The rover steers by a webcam at its nose, and this part carries it. Datum: the upright front face of an aluminium rail, midway between two M3 screw holes that lie 16 mm apart on a level line.
- Webcam: 95 g, 26 mm deep and 94 mm wide, with a 1/4-20 tripod socket, 7 mm deep, in its base.
- The socket's axis is upright, 30 mm ahead of the datum; the webcam's base rests 17 mm below it.
- A thumb screw with a 26 mm knob and 8 mm of thread comes from beneath, and fingers must reach it.
- The picture must not shake: knocks of 3 g.
- Damp air and sun.
- 20 pieces a year.

An L of 2 mm 5052 with one bend links the upright rail to a level seat. It is laser-cut, so 20 a year need no tool, and powder-coated black against the damp.

The load is tiny: 95 g at 3 g is 2.8 N, and at 30 mm that gives about 4 MPa in a strip 32 mm wide. The width serves the webcam instead, as a steady seat under its base.

The upright leg reaches 10 mm above the screw line and carries two 3.4 mm holes. The shelf's top is 17 mm below that line and it runs 42 mm out, almost to the webcam's front. Its 6.6 mm hole passes the tripod screw. With 2 mm of shelf, 6 mm of the screw's thread enters the socket and stops short of its bottom. Below the shelf all is open for the knob. The free corners are rounded to 4 mm.

The part in FreeCAD (millimetres):

```python
"""Webcam bracket. From the middle of the front rail's web."""

import FreeCAD as App
import Part
from FreeCAD import Vector

SHEET = 2
PITCH = 16
RING = PITCH / 2  # from the middle to each screw hole
M3_CLEAR = 3.4
WEBCAM_OUT = 30
WEBCAM_BRACKET_W, WEBCAM_BRACKET_R, WEBCAM_DROP, WEBCAM_LEG, WEBCAM_SHELF = 32, 4, 17, 10, 42
TRIPOD_HOLE = 6.6


def bent_strip(points, thickness):
    """The section of a strip whose middle runs down and then out through the three points, bent at a radius of one thickness."""
    top, corner, end = points
    centre = corner + Vector(1.5 * thickness, 0, 1.5 * thickness)
    across, up = Vector(thickness / 2, 0, 0), Vector(0, 0, thickness / 2)

    def bend(radius):
        start = centre - Vector(radius, 0, 0)
        middle = centre + Vector(-1, 0, -1).normalize() * radius
        return start, middle, centre - Vector(0, 0, radius)

    inner, outer = bend(thickness), bend(2 * thickness)
    leg = Part.makePolygon([outer[0], top - across, top + across, inner[0]])
    shelf = Part.makePolygon([inner[2], end + up, end - up, outer[2]])
    edges = leg.Edges + [Part.Arc(*inner).toShape()] + shelf.Edges + [Part.Arc(*outer).toShape()]
    return Part.Face(Part.Wire(edges))


mid, shelf = SHEET / 2, -WEBCAM_DROP - SHEET / 2
side = -WEBCAM_BRACKET_W / 2
section = bent_strip([Vector(mid, side, WEBCAM_LEG), Vector(mid, side, shelf), Vector(WEBCAM_SHELF, side, shelf)], SHEET)
bracket = section.extrude(Vector(0, WEBCAM_BRACKET_W, 0))

across = [e for e in bracket.Edges if abs(e.Length - SHEET) < 0.01]
corners = [e for e in across if e.CenterOfMass.x > WEBCAM_SHELF - 0.01 or e.CenterOfMass.z > WEBCAM_LEG - 0.01]
bracket = bracket.makeFillet(WEBCAM_BRACKET_R, corners)

holes = [Part.makeCylinder(M3_CLEAR / 2, SHEET, Vector(0, y, 0), Vector(1, 0, 0)) for y in (-RING, RING)]
holes.append(Part.makeCylinder(TRIPOD_HOLE / 2, SHEET, Vector(WEBCAM_OUT, 0, shelf - SHEET / 2)))

result = bracket.cut(holes)
Part.show(result)
```
